Needed 2,500 times a year, this part plugs into a gearbox's hollow shaft and carries a belt pulley outside it, in a machine that is hosed down. From the gearbox's mid-plane, the hollow shaft has a 20 mm H7 bore from x = -50 to 50 with a keyway 6 mm wide and 2.8 deep, its mouth at -50 is bevelled by 1.65 mm, and its far mouth is free for whatever holds the part in. The pulley's inner face must stand at x = -63, its bore bevelled by 1.15 mm, and a 22 mm locking assembly grips from -69 to -97; the belt, centred at -82, pulls sideways with 2.8 kN all the time and passes 120 N m in both directions.

The belt bends the shaft afresh with every turn, so fatigue decides. At the end of the collar's fillet the bending is 2.8 kN x 33.5 mm on 20 mm diameter, or 120 MPa, and the peak torque adds 76 MPa of shear. Toughened 42CrMo4 would be strong enough for that, but only while dry. Bare, it rusts under the hose and then has no endurance limit, and water does reach the fillet: the keyway's corners lie 13.1 mm from the axis, and the collar ends at 13 mm. So the shaft is made of stainless 1.4542, precipitation-hardened to 1070 MPa. The fillet raises the 120 MPa about 1.7 times, to 204 MPa, and the 76 MPa of shear about 1.4 times, to 106 MPa; as the torque reverses too, together they count as √(204² + 3 x 106²) = 274 MPa. That steel bears about 0.45 x 1070 = 481 MPa of reversed bending in air, 1.75 times as much, which leaves room for the turned surface and the wet.

A 26 mm collar from x = -63 to -50 sets the pulley's place and stops against the hollow shaft. Its corners have fillets of 1.5 mm on the gearbox side and 1 mm on the pulley side, as large as the two bevelled mouths allow with a little room to spare.

A 6 x 56 key takes the torque: 12 kN on 50 x 2.5 mm is 96 MPa. The pulley's seat is plain, because the locking assembly needs no key. The inner end stops 4 mm short of the far mouth and is tapped M10, so a screw and washer can draw the collar home. The shaft is turned from bar in two chuckings; the bar is bought hardened, so no later heat treatment shifts the seats' sizes.

CAD program (CadQuery, mm):

```python
"""Output shaft, of stainless steel 1.4542 hardened to 1070 MPa. It is built along z, which is the brief's x: z = 0 is the gearbox's mid-plane, and the pulley's end is at -z."""

import math
import cadquery as cq

SLIDE = 0.02  # play of both seats in their bores, taken off the shaft's diameter
KEYWAYS = {5: (5, 3, 2.3), 6: (6, 3.5, 2.8), 8: (7, 4, 3.3), 10: (8, 5, 3.3)}  # DIN 6885, by width: height, depth in shaft, depth in hub
PITCH = {3: 0.5, 4: 0.7, 6: 1, 8: 1.25, 10: 1.5}
HOLLOW_END = 50
HOLLOW_BORE = 20
COLLAR_D, COLLAR_END, COLLAR_EDGE = 26, -63, 0.3
COLLAR_FILLET = 1.5
PULLEY_FILLET = 1
OUTPUT_END, OUTPUT_KEY, OUTPUT_KEY_Z, OUTPUT_TAP = 46, (6, 56), -8, 20
CLAMP_BORE = 22
CLAMP_L = 28
PULLEY_WEB = 6


def keyseat(d, key, z, side=1):
    """The floor of a DIN 6885 keyseat in a shaft of diameter d, on its +x or -x side."""
    floor = cq.Plane(origin=(side * (d / 2 - KEYWAYS[key[0]][1]), 0, z), xDir=(0, 0, 1), normal=(side, 0, 0))
    return cq.Workplane(floor).slot2D(key[1], key[0])


def drill_depth(d, depth):
    """Depth of the full-size core hole under a thread of that depth."""
    return depth + 2 * PITCH[d]


def tapped(d, depth):
    """A blind tapped hole from z = 0 downward, with its core hole and the drill's point."""
    core, full = (d - PITCH[d]) / 2, drill_depth(d, depth)
    return (
        cq.Workplane("XZ")
        .polyline([(0, 0), (d / 2, 0), (d / 2, -depth), (core, -depth), (core, -full), (0, -full - core * math.tan(math.radians(20)))])
        .close()
        .revolve(360, (0, 0, 0), (0, 1, 0))
    )


OUTPUT_START = COLLAR_END - PULLEY_WEB - CLAMP_L

clamp_r = (CLAMP_BORE - SLIDE) / 2
collar_r = COLLAR_D / 2
hollow_r = (HOLLOW_BORE - SLIDE) / 2

draw_hole = tapped(10, OUTPUT_TAP)
shaft = (
    cq.Workplane("XZ")
    .polyline([
        (0, OUTPUT_START),
        (clamp_r - COLLAR_EDGE, OUTPUT_START),
        (clamp_r, OUTPUT_START + COLLAR_EDGE),
        (clamp_r, COLLAR_END),
        (collar_r - COLLAR_EDGE, COLLAR_END),
        (collar_r, COLLAR_END + COLLAR_EDGE),
        (collar_r, -HOLLOW_END - COLLAR_EDGE),
        (collar_r - COLLAR_EDGE, -HOLLOW_END),
        (hollow_r, -HOLLOW_END),
        (hollow_r, OUTPUT_END - COLLAR_EDGE),
        (hollow_r - COLLAR_EDGE, OUTPUT_END),
        (0, OUTPUT_END),
    ])
    .close()
    .revolve(360, (0, 0, 0), (0, 1, 0))
)
for z, radius in ((COLLAR_END, PULLEY_FILLET), (-HOLLOW_END, COLLAR_FILLET)):
    shaft = (
        shaft.edges("%CIRCLE")
        .filter(lambda e: abs(e.Center().z - z) < 0.01)
        .edges(cq.selectors.RadiusNthSelector(0))
        .fillet(radius)
    )
shaft = shaft.cut(keyseat(HOLLOW_BORE, OUTPUT_KEY, OUTPUT_KEY_Z).extrude(HOLLOW_BORE))
shaft = shaft.cut(draw_hole.translate((0, 0, OUTPUT_END)))

result = shaft
```
